- Job: keep the rear of a battery from lifting or tipping when a delivery robot drops off a sill.
- Datum: the face on which the battery stands, z = 0, with x = 0 at its middle.
- The battery is 110 wide and 88 high, with edges rounded to 3. It is slid through lengthwise after this part has been fitted.
- Seats for the feet are at z = 0, 24 wide, out to x = ±79. M4 threads start 1.52 below them, at x = ±70.
- Above, screw ends under an electronics tray leave 95 of height. Standoffs at the sides limit the width to x = ±83.
- Load: the pack's own weight upward, 4.2 kg or 41 N.
- Dry indoor air; 2,000 a year.

Since the battery slides through, this part is a fixed gate and not a clamp. It is a hat of 1.52 mm DC01, laser-cut, bent four times and zinc plated.

Inside it measures 112 x 89 mm, which leaves 1 mm at each side and 1 mm on top. The pack passes freely and can't rise by more than that. The top comes to 90.5 mm, under the 95 mm limit.

The width of 24 mm matches the seats. With the 41 N spread over the 113.5 mm between the legs, the moment is 41 x 113.5 / 8 = 582 N mm. The section has 24 x 1.52² / 6 = 9.2 mm³, so the stress is 63 MPa, low for this steel.

The feet run out to 79 mm, with 4.5 mm holes at 70 mm. That leaves the screw heads clear of the bends.

The model, in build123d:

```python
"""Battery strap."""

from build123d import *

X, Y, Z = Vector(1, 0, 0), Vector(0, 1, 0), Vector(0, 0, 1)
SIDES = (1, -1)
LENGTH = 490
THIN = 1.52
CLEAR = {2: 2.4, 3: 3.4, 4: 4.5, 5: 5.5, 6: 6.6}
BATTERY = (110, 260, 88)
BATTERY_SCREW_X = 70
BATTERY_STRAP_W = 24


def at(point, way=Z, across=None):
    """A place whose z axis points along way, and whose x axis along across."""
    return Location(Plane(origin=point, z_dir=way, x_dir=across or (Y if abs(Vector(way).X) > 0.9 else X)))


def bent(plane, path, t, width, radius=None):
    """Sheet that lies to the left of a path of square corners; its inside radius is t unless another is given."""
    path, radius = [Vector(p) for p in path], radius or t
    ways = [(b - a).normalized() for a, b in zip(path, path[1:])]
    lefts = [Vector(), *(Z.cross(way) * t for way in ways), Vector()]
    other = [p + a + b for p, a, b in zip(path, lefts, lefts[1:])]
    with BuildPart() as part:
        with BuildSketch(plane) as section:
            Polygon(*path, *other[::-1], align=None)
            for k in range(1, len(path) - 1):
                inside, outside = (other[k], path[k]) if ways[k - 1].cross(ways[k]).Z > 0 else (path[k], other[k])
                fillet(section.vertices().sort_by_distance(outside)[0], radius + t)
                fillet(section.vertices().sort_by_distance(inside)[0], radius)
        extrude(amount=width / 2, both=True)
    return part.part


def holes(points, d, z=0, way=Z, reach=None):
    """Cuts round holes in the piece being built: right through, or reach to each side of the points."""
    with Locations(*[at(p if len(p) == 3 else (*p, z), way) for p in points]):
        Cylinder(d / 2, 2 * (reach or 2 * LENGTH), mode=Mode.SUBTRACT)


span, high, end = BATTERY[0] / 2 + 1, BATTERY[2] + 1, BATTERY_SCREW_X + 9
with BuildPart() as strap:
    add(bent(Plane.XZ, [(-end, 0), (-span, 0), (-span, high), (span, high), (span, 0), (end, 0)], THIN, BATTERY_STRAP_W))
    holes([(s * BATTERY_SCREW_X, 0) for s in SIDES], CLEAR[4])

result = strap.part
```
